Thirty-two small rollers let a classroom robot car slide sideways, and each needs a hard core under its soft tread. The core turns freely on a fixed 2 mm steel pin, between two plastic faces 24 mm apart. A thermoplastic rubber tread is moulded over it afterwards: 20.6 mm long, centred, barrel-shaped, 12 mm across at the middle and 10 mm at its ends. The tread's mould must be able to grip the core outside the tread. One roller may carry 3.4 N. It runs dry, indoors, with some floor dust. Yearly need: 128,000.

At 128,000 a year the core must come out of the mould finished, so I mould it in PA6, which also runs dry on steel.

It is 23.5 mm long, leaving 0.5 mm of end play between the faces. The outside tapers from 8.4 mm at the middle to 7.8 mm at the ends. The mould can therefore part at the middle, and the tread later hides both parting line and gate. The tread is left 1.8 mm thick at the middle. About 1.4 mm of core stays bare at each end for the second mould to grip.

Two drafted mould pins form the bore and meet in the middle. It measures 2.2 mm there and opens to about 2.45 mm near the ends, with chamfered mouths. The price is that the roller can rock slightly on its pin, which I accept at this load and speed.

CAD program (FreeCAD, mm):

```python
"""Roller core."""

import math
import FreeCAD as App
import Part
from FreeCAD import Vector

CORE_L, CORE_END_R = 23.5, 3.9
CORE_R = 4.2
PIN_BORE = 2.2
PIN_DRAFT = 0.6
LEAD_IN = 0.3


def turning(outline):
    """A solid of revolution about z from (radius, height) corners."""
    points = [Vector(r, 0, z) for r, z in outline]
    face = Part.Face(Part.makePolygon(points + points[:1]))
    return face.revolve(Vector(0, 0, 0), Vector(0, 0, 1), 360)


def running_bore(start, end):
    """A roller's bore for its steel pin, formed by two drafted pins that meet at its middle."""
    r, flare = PIN_BORE / 2, (end - start) / 2 * math.tan(math.radians(PIN_DRAFT))
    return turning([(0, start), (r + flare + LEAD_IN, start), (r + flare, start + LEAD_IN), (r, (start + end) / 2),
                    (r + flare, end - LEAD_IN), (r + flare + LEAD_IN, end), (0, end)])


half = CORE_L / 2
core = turning([(0, -half), (CORE_END_R, -half), (CORE_R, 0), (CORE_END_R, half), (0, half)])
end_edges = [e for e in core.Edges
             if isinstance(e.Curve, Part.Circle) and abs(e.Curve.Radius - CORE_END_R) < 0.01]
core = core.makeFillet(0.5, end_edges)
core = core.cut(running_bore(-half, half))

result = core
Part.show(result)
```
